Something has to keep a motor's rear bearing from moving backward; the shaft pushes on it with up to 343 N. The bearing, 47 mm outside, sits in a shield and stands 0.2 mm above the floor of a round recess, 62 mm across and 4.2 mm deep. Only its outer ring, outside 41 mm diameter, may be touched. A press tube of 28 mm must pass through to the inner ring.

The recess floor has six M3 threads on a 54 mm circle, every 60° from 30°. Three hold your part. The other three take longer screws for an encoder carrier that lies flat on top of it and is centred by the same recess, so leave the carrier at least 1.5 mm of depth. Its foot has slots for the heads of your three screws. It is dry inside, about 100 °C. Quantity is 10,000 a year.

A flat ring does this, so it is stamped from 2 mm DC01 and zinc plated. The holes are pierced first, then bore and outline are blanked together.

The 42 mm bore covers the outer ring by 2.5 mm all round and leaves the press tube 7 mm a side. M3 screws in 3.4 mm holes let the plate shift 0.2 mm, so the edge of a 41 mm bore could reach 0.2 mm inside the 41 mm limit; at 42 mm it stays at least 0.3 mm outside. Because the bearing stands 0.2 mm proud, the plate rests on the ring and its screws really clamp it. The outside is 61 mm, 0.5 mm clear of the recess a side, since the screws locate it well enough.

Each of three screws takes 343 / 3 = 114 N. With a 5 mm lever and only 10 mm of width counted at each screw, a 2 mm plate sees 570 / 6.7 = 85 MPa from the thrust. Tightening loads it more. At 0.5 N m an M3 screw pulls with about 500 / (0.2 × 3) = 833 N, but DC01 may yield from 140 MPa, which the plate reaches at 140 × 6.7 / 5 = 188 N a screw. So tightening bends the plate for good, though by no more than the 0.2 mm down to the recess floor, which takes the rest of the pull. The bent plate still presses on the ring with about 188 N at each screw, more than the 114 N it must hold. The carrier then rests on the plate's inner rim, and stays level because the plate sinks alike at all three screws. Tighten them to 0.5 N m and secure them with threadlocker. The plate leaves 2 mm of recess to centre the carrier. All six holes are 3.4 mm, so the plate fits in any of its six positions.

The part in CadQuery (millimetres):

```python
"""Clamp plate."""

import math
import cadquery as cq

REGISTER_D = 62
CLAMP_T = 2
CLAMP_BORE = 42  # stays outside the 41 limit when the plate shifts by its screws' play
CLAMP_PCD = 54
CLAMP_ANGLES, CARRIER_ANGLES = (30, 150, 270), (90, 210, 330)
CLEAR = {3: 3.4, 4: 4.5, 5: 5.5}


def polar(r, angle):
    return r * math.cos(math.radians(angle)), r * math.sin(math.radians(angle))


def around(pcd, angles):
    return [polar(pcd / 2, a) for a in angles]


CLAMP_HOLES_AT = around(CLAMP_PCD, CLAMP_ANGLES + CARRIER_ANGLES)
CLAMP_D = REGISTER_D - 1
d = CLAMP_D
bore = CLAMP_BORE
thickness = CLAMP_T
holes = CLAMP_HOLES_AT
hole_d = CLEAR[3]

result = (
    cq.Workplane("XY")
    .circle(d / 2)
    .circle(bore / 2)
    .pushPoints(holes)
    .circle(hole_d / 2)
    .extrude(thickness)
)
```
